Between the front lid and the fixed deck of a field robot there is an open gap of about 15 mm, right over the electrics. Design something that keeps rain out of it and lets the lid swing through 110°.

Datum: the hinge line, which runs across the machine. The deck's top is level and starts 8 mm behind the line. The lid's top falls away forwards at 9.5° and starts 7 mm ahead of it. The hinge pin's axis lies 3.5 mm above the deck's top. There is no pin across the middle, only a short M5 one at each side, which ends 169.7 mm from the middle. The lid is 355 wide and the deck 359. At each end of the gap a soft foam block stands on the hull's rim, from 157 to 169 mm from the middle, and reaches up to the cover. Rain that falls outside it runs off down the hull's side.

Each sheet has four M4 threads, 16 mm from the hinge line, at 46 and 138 mm either side of the middle. A stiff clamping bar, 12 wide and 338 long, goes over each row. Expect sun, rain and frost. 150 a year.

The gap has to stay closed while one side of it turns by 110°, so the cover must flex. A metal flap would need its own hinge and would still leak at its edge. I use a strip of 2 mm EPDM, which stands sun and frost.

It reaches 22 mm from the hinge line on both sides, flush with the outer edges of the clamping bars, and is 338 mm wide like them. That keeps it 0.7 mm clear of each pin. The gap runs on past its ends, but there the strip presses on the foam blocks, so the way inside is closed. Eight 4.5 mm holes match the threads. The bars' inner edges stand 10 mm from the line, so some 20 mm of rubber is free to bend. It lies only a few millimetres under the pin's axis, so opening the lid folds it and hardly stretches it.

The strip is cut flat from sheet. The bars press it to the 9.5° slope with an easy bend, so no moulded shape is needed.

The part in CadQuery (millimetres):

```python
"""Hinge cover. Rubber strip that keeps rain out of the gap between lid and deck.

x runs across from the middle, and the lid lies toward -y. The hinge line is at y = -134, the deck's top at z = 443.5.
"""

import math
import cadquery as cq

RIM_Z = 440
HINGE_Y = -134
LID_SLOPE = 9.5
SEAL_GAP = 2
LID_T = 1.5
DECK_T = LID_T
DECK_Z = RIM_Z + SEAL_GAP + DECK_T
COVER_HALF, COVER_T, COVER_W = 169, 2, 22
BEND_R = 20
BAR_OFFSET = 16
BAR_SCREWS = (-138, -46, 46, 138)
CLEAR = {3: 3.4, 4: 4.5, 5: 5.5, 6: 6.6, 8: 9}


def polar(r, angle, centre=(0, 0)):
    return centre[0] + r * math.cos(math.radians(angle)), centre[1] + r * math.sin(math.radians(angle))


KINK = (HINGE_Y, RIM_Z)
SLOPE = cq.Location((0, *KINK), (1, 0, 0), LID_SLOPE)  # the hull's rim under the lid, which slopes like it, from the hinge line
LID_TOP = SEAL_GAP + LID_T

lid = cq.Plane(SLOPE * cq.Location((0, 0, LID_TOP)))
deck = cq.Plane(origin=(0, HINGE_Y, DECK_Z))

kink_y = (DECK_Z - RIM_Z - LID_TOP / math.cos(math.radians(LID_SLOPE))) / math.tan(math.radians(LID_SLOPE)) + HINGE_Y
bend = (kink_y + BEND_R * math.tan(math.radians(LID_SLOPE / 2)), DECK_Z - BEND_R)  # the bend's centre
front = lid.toWorldCoords((0, -COVER_W, 0))
front_top = lid.toWorldCoords((0, -COVER_W, COVER_T))

cover = (
    cq.Workplane("YZ")
    .moveTo(front.y, front.z)
    .lineTo(*polar(BEND_R, 90 + LID_SLOPE, bend))
    .threePointArc(polar(BEND_R, 90 + LID_SLOPE / 2, bend), polar(BEND_R, 90, bend))
    .lineTo(HINGE_Y + COVER_W, DECK_Z)
    .lineTo(HINGE_Y + COVER_W, DECK_Z + COVER_T)
    .lineTo(*polar(BEND_R + COVER_T, 90, bend))
    .threePointArc(
        polar(BEND_R + COVER_T, 90 + LID_SLOPE / 2, bend),
        polar(BEND_R + COVER_T, 90 + LID_SLOPE, bend),
    )
    .lineTo(front_top.y, front_top.z)
    .close()
    .extrude(COVER_HALF, both=True)
)
for plane, y in ((lid, -BAR_OFFSET), (deck, BAR_OFFSET)):
    screws = (
        cq.Workplane(plane)
        .pushPoints([(x, y) for x in BAR_SCREWS])
        .circle(CLEAR[4] / 2)
        .extrude(2 * COVER_T, both=True)
    )
    cover = cover.cut(screws)

result = cover
```
